The fixed half of an optical encoder: it holds the spindle's bearings and the detector in one true relation. z = 0 is the front of the 0.3 mm tether sheet that stops it from turning; z is positive to the rear.

- Bearings: two, 12 x 21 x 5, with a 1.5 mm wave washer between their outer rings (14 N). The pair spans z = -6 to 5.5.
- Tether: M3 screws at (0, ±19); a window in its middle, 30 in x and 30.5 in y, is the way through to the well.
- Detector board: underside at z = 5.5, two 2.5 dowels at (13.7, ±11.8), M2 screws at (19, ±10.5), solder joints underneath along x = 22.3. Its reticle sits 0.3 mm from the disc.
- Cover ring: 52.3 inside, pegs of 2.4 at radius 23, 120 and 240 degrees; three M2.5 screws at radius 22.5, from 60 degrees.

In front is a well 48 across and 9 deep. Make it for 12,000 encoders a year.

To keep the 0.3 mm gap at the disc even, the board's face must be square to the bearings. I cast the body in A380, then face it and bore it in the same chucking.

It is a plate 52 across and 3 thick with a 27 mm hub that drops into the well to z = -7.5. The bore is 21.02 and 11.5 deep, exactly two bearings and the washer, and ends at a lip for the front outer ring. The 0.02 of play leaves room for adhesive, which fixes the rings while the washer spreads them.

The plate is too thin for good M3 and M2.5 threads, so bosses on its front carry them: two down to the tether's sheet at z = 0.3, and three to z = 1.3 for the M2.5 screws. Dowel holes are 2.48 for a press fit. A shallow slot at x = 22.3 clears the solder joints.

The part in build123d (millimetres):

```python
"""Encoder body."""

import math
from functools import cache
from build123d import *

def polar(radius, angle):
    return radius * math.cos(math.radians(angle)), radius * math.sin(math.radians(angle))


def lean(depth, angle):
    """How far a drafted wall moves over its depth."""
    return abs(depth) * math.tan(math.radians(angle))


def pattern(radius, count, start=0):
    return [polar(radius, start + 360 * k / count) for k in range(count)]


STOCK = 0.5  # on cast faces that are machined
CORE_DRAFT = 3
ENCODER_BEARING = (12, 21, 5, 14.9)
ENCODER_WAVE = (17.4, 20.6, 0.2, 3, 1.5)
TETHER_T = 0.3
FEET = pattern(19, 2, 90)
PLATE_D, PLATE_FRONT, PLATE_REAR, ENCODER_HUB_D, ENCODER_LIP_D = 52, 2.5, 5.5, 27, 18.5
PAIR_PITCH = ENCODER_BEARING[2] + ENCODER_WAVE[4]
PAIR_FRONT = PLATE_REAR - ENCODER_BEARING[2] - PAIR_PITCH
ENCODER_HUB_END = PAIR_FRONT - 1.5
BOARD_SCREWS, BOARD_BOSS_D, BOARD_BOSS_END = pattern(22.5, 3, 60), 6.5, 1.3
PEGS = pattern(23, 3)[1:]
PEG_HOLE = 2.5
DETECTOR_SCREWS = [(19, 10.5), (19, -10.5)]
DOWELS = [(13.7, 11.8), (13.7, -11.8)]
DOWEL_D = 2.5
DOWEL_GRIP = 0.02
HEADER_X = 22.3
HEADER_WAYS = 8
HEADER_PITCH = 1.27


def half_section(points):
    """A face through (radius, z) points, to be revolved about z."""
    with BuildSketch(Plane.XZ) as sketch:
        with BuildLine():
            Polyline(*points, close=True)
        make_face()
    return sketch.sketch


def cast_section(points, radius=0.6):
    """The same with its inside corners rounded, as a die leaves them."""
    turns = [(b[0] - a[0]) * (c[1] - b[1]) - (b[1] - a[1]) * (c[0] - b[0]) for a, b, c in zip([points[-1], *points], points, [*points[1:], points[0]])]
    sense = sum(a[0] * b[1] - b[0] * a[1] for a, b in zip(points, [*points[1:], points[0]]))
    inside = [p for p, turn in zip(points, turns) if turn * sense < 0]
    with BuildSketch(Plane.XZ) as sketch:
        with BuildLine():
            Polyline(*[p[:2] for p in points], close=True)
        make_face()
        for p in inside:
            fillet(sketch.vertices().sort_by_distance((*p[:2], 0))[0], p[2] if len(p) > 2 else radius)
    return sketch.sketch


BODY_BORE_R = ENCODER_BEARING[1] / 2 + 0.01  # the outer rings are bonded while the wave washer spreads them
BODY_BORE_LINE = [(BODY_BORE_R + 0.3, PLATE_REAR), (BODY_BORE_R, PLATE_REAR - 0.3), (BODY_BORE_R, PAIR_FRONT), (ENCODER_LIP_D / 2 - 1, PAIR_FRONT)]


@cache
def body_casting():
    rear = PLATE_REAR + STOCK
    with BuildPart() as casting:
        bore = BODY_BORE_R - 0.3
        revolve(cast_section([(bore, rear), (PLATE_D / 2, rear), (PLATE_D / 2 - lean(rear - PLATE_FRONT, CORE_DRAFT), PLATE_FRONT), (ENCODER_HUB_D / 2 + lean(PLATE_FRONT - ENCODER_HUB_END, 2), PLATE_FRONT),
                              (ENCODER_HUB_D / 2, ENCODER_HUB_END), (ENCODER_LIP_D / 2 - 0.1, ENCODER_HUB_END), (ENCODER_LIP_D / 2, PAIR_FRONT + STOCK), (bore - lean(rear - PAIR_FRONT, CORE_DRAFT), PAIR_FRONT + STOCK, 0.3)]), Axis.Z)
        for places, end in ((FEET, TETHER_T), (BOARD_SCREWS, BOARD_BOSS_END)):
            with BuildSketch(Plane.XY.offset(PLATE_FRONT)):
                with Locations(*places):
                    Circle(BOARD_BOSS_D / 2 - 0.1)
            extrude(amount=end - PLATE_FRONT, taper=5)
        # Room for the header's solder joints
        with BuildSketch(Plane.XY.offset(rear)):
            with Locations((HEADER_X, 0)):
                SlotOverall(HEADER_WAYS * HEADER_PITCH + 3, 3.4, rotation=90)
        extrude(amount=-STOCK - 1.3, taper=8, mode=Mode.SUBTRACT)
    return casting.part


@cache
def make_encoder_body():
    with BuildPart() as body:
        add(body_casting())
        revolve(half_section([(0, PLATE_REAR + 1), (PLATE_D, PLATE_REAR + 1), (PLATE_D, PLATE_REAR), *BODY_BORE_LINE, (0, PAIR_FRONT)]), Axis.Z, mode=Mode.SUBTRACT)
        for size, places in ((3, FEET), (2.5, BOARD_SCREWS), (2, DETECTOR_SCREWS), (DOWEL_D - DOWEL_GRIP, DOWELS), (PEG_HOLE, PEGS)):
            with Locations(*places):
                Hole(size / 2)
    return body.part


result = make_encoder_body()
```
